The side panels of a saw's stand are stiffened by upright grooves, folded inward from the outer face. This part closes a groove at its top or bottom end and takes the bolt there: to the saw's base above, or to the floor below.
- Datum: the panel's outer face and the groove's centre line.
- The groove is 110 mm wide at the face, 46 mm at its floor and 31 mm deep. Its floor corners have a radius of 1.5 mm. The panel is 1.5 mm steel.
- The M10 bolt stands on the centre line, 15 mm in from the face.
- A push of 400 N at working height, 890 mm up, pulls on two floor bolts 460 mm from the far pair: 400 x 890 / 460 / 2 = 390 N each.
- Nothing may stand out past the panel's face.
- Each stand needs eight, so 16,000 a year.

At 16,000 a year a flat part this small earns its own die: one stroke pierces the hole and blanks the outline. The outline follows the groove, so three edges lie against the panel and can be welded, while the long edge ends flush with the panel's face. The corners are rounded by 1.52 mm to sit in the groove's bends.

S235 welds readily to the panel. The thickness comes from the bolt's pull. Suppose only the short edge held the plate: 390 N x 16 mm on a section 45 mm wide and 3.04 mm thick gives about 90 N/mm². Sheet of half the thickness would see four times that, 360 N/mm², and yield.

The hole is 11 mm for the M10 bolt and keeps 9.5 mm of metal to the long edge. The plate is flat and symmetrical, so the same piece fits top and bottom, left and right.

The model, in OpenSCAD:

```openscad
// Stand gusset. Its origin is on the bolt's axis: the panel's outer face lies at y = -15, the groove's centre line at x = 0.

$fn = 96;

SHEET_THIN = 1.52;
SHEET_THICK = 3.04;
CLEAR_10 = 11;
STAND_W = 490;
RIB_FLAT = 46;
RIB_RUN = 32;
RIB_DEPTH = 31;
FOOT_Y = 230;
eps = 0.01;

module rib_line() {
    y = -STAND_W / 2;
    polygon([
        [-RIB_FLAT / 2 - RIB_RUN, y],
        [-RIB_FLAT / 2, y + RIB_DEPTH],
        [RIB_FLAT / 2, y + RIB_DEPTH],
        [RIB_FLAT / 2 + RIB_RUN, y]
    ]);
}

module gusset() {
    difference() {
        linear_extrude(SHEET_THICK)
            translate([0, FOOT_Y])
                offset(r = SHEET_THIN)
                    offset(delta = -SHEET_THIN)
                        rib_line();
        translate([0, 0, -eps])
            cylinder(d = CLEAR_10, h = SHEET_THICK + 2 * eps);
    }
}

gusset();
```
